This piece hangs a gripper's top plate under a robot's tool face. Depths are measured down from that face.

- Tool face: 160 mm across, with an 80 mm recess 6 mm deep, six M10 threads on a 125 mm circle, and on the same circle, midway between two threads, a 10 mm dowel that stands out 10 mm.
- Gripper plate: its top is at 95 mm. It is 15 mm thick, with a 56 mm bore in the middle and six 11 mm holes on a 125 mm circle, turned 30° from the threads above.
- All screws go in from below, the upper ones before the gripper is there.
- Load: 110 kg, 200 mm off the axis, at up to 3 g, and 640 N m of twist.
- Light, as it counts against the payload. One per robot, 300 robots a year.

Two flanges with a neck between them give both screw circles a seat and leave out the metal that does nothing. It is a round part, so I turn it from 6061-T6 bar as a spool and drill it from both ends.

Each flange is 160 mm across and 16 mm thick. Spigots 4 mm high, 0.04 mm under the 80 and 56 mm bores, centre it at both ends.

The upper screws sit under the top flange. Six 18 mm holes in the lower flange, in line with them, pass their 16 mm heads and the key. The lower flange has M10 threads between those holes, which is why the circles are turned by 30°. A reamed hole takes the dowel. It goes right through the 16 mm flange, which leaves 6 mm past the dowel's end. A hole 10 mm deep would leave nothing there, and a dowel that stands slightly proud would hold the flange off the tool face.

The neck is 90 mm with a 40 mm bore. It clears the screw heads by 9.5 mm. The load bends it with 650 N m, which is 9 MPa.

The model, in FreeCAD:

```python
"""Adapter."""

import math
import FreeCAD as App
import Part
from FreeCAD import Vector


def polar(radius, degrees):
    return radius * math.cos(math.radians(degrees)), radius * math.sin(math.radians(degrees))


def circle_of(pcd, count, first=0):
    return tuple(polar(pcd / 2, first + 360 * k / count) for k in range(count))


LEAD_IN = 1
FIT = 0.02
CLEAR = {3: 3.4, 4: 4.5, 5: 5.5, 6: 6.6, 8: 9, 10: 11, 12: 13.5, 16: 17.5, 20: 22, 24: 25}
PILOT_DEPTH = 4
FLANGE_D = 160
FLANGE_PILOT = 80
FLANGE_PCD = 125
FLANGE_HOLES, FLANGE_DOWEL = circle_of(FLANGE_PCD, 6), polar(FLANGE_PCD / 2, 30)
ADAPTER, ADAPTER_FLANGE, ADAPTER_NECK, ADAPTER_BORE, ADAPTER_SPIGOT = 95, 16, 90, 40, 56
ADAPTER_HOLES = circle_of(FLANGE_PCD, 6, 30)


def cored(at, d, z0, z1):
    return Part.makeCylinder(d / 2, z1 - z0, Vector(*at, z0))


def holes(spots, d, z0, z1):
    return [cored(spot, d, z0, z1) for spot in spots]


upper = (-ADAPTER_FLANGE - 1, 1)
lower = (-ADAPTER - 1, ADAPTER_FLANGE + 1 - ADAPTER)
ADAPTER_CUTS = (
    holes(FLANGE_HOLES, CLEAR[10], *upper)
    + holes((FLANGE_DOWEL,), 10, *upper)  # the dowel can't touch bottom
    + holes(FLANGE_HOLES, 18, *lower)  # for the driver
    + holes(ADAPTER_HOLES, 10, *lower)
)

top, low = (FLANGE_PILOT - 2 * FIT) / 2, (ADAPTER_SPIGOT - 2 * FIT) / 2
adapter = cored((0, 0), FLANGE_D, -ADAPTER_FLANGE, 0).multiFuse([
    Part.makeCone(top, top - LEAD_IN, LEAD_IN, Vector(0, 0, PILOT_DEPTH - LEAD_IN)),
    cored((0, 0), 2 * top, 0, PILOT_DEPTH - LEAD_IN),
    cored((0, 0), ADAPTER_NECK, ADAPTER_FLANGE - ADAPTER, -ADAPTER_FLANGE),
    cored((0, 0), FLANGE_D, -ADAPTER, ADAPTER_FLANGE - ADAPTER),
    cored((0, 0), 2 * low, LEAD_IN - ADAPTER - PILOT_DEPTH, -ADAPTER),
    Part.makeCone(low - LEAD_IN, low, LEAD_IN, Vector(0, 0, -ADAPTER - PILOT_DEPTH)),
]).removeSplitter()
adapter = adapter.cut(cored((0, 0), ADAPTER_BORE, -ADAPTER - PILOT_DEPTH - 1, PILOT_DEPTH + 1))
adapter = adapter.cut(ADAPTER_CUTS)

result = adapter.removeSplitter()
Part.show(result)
```
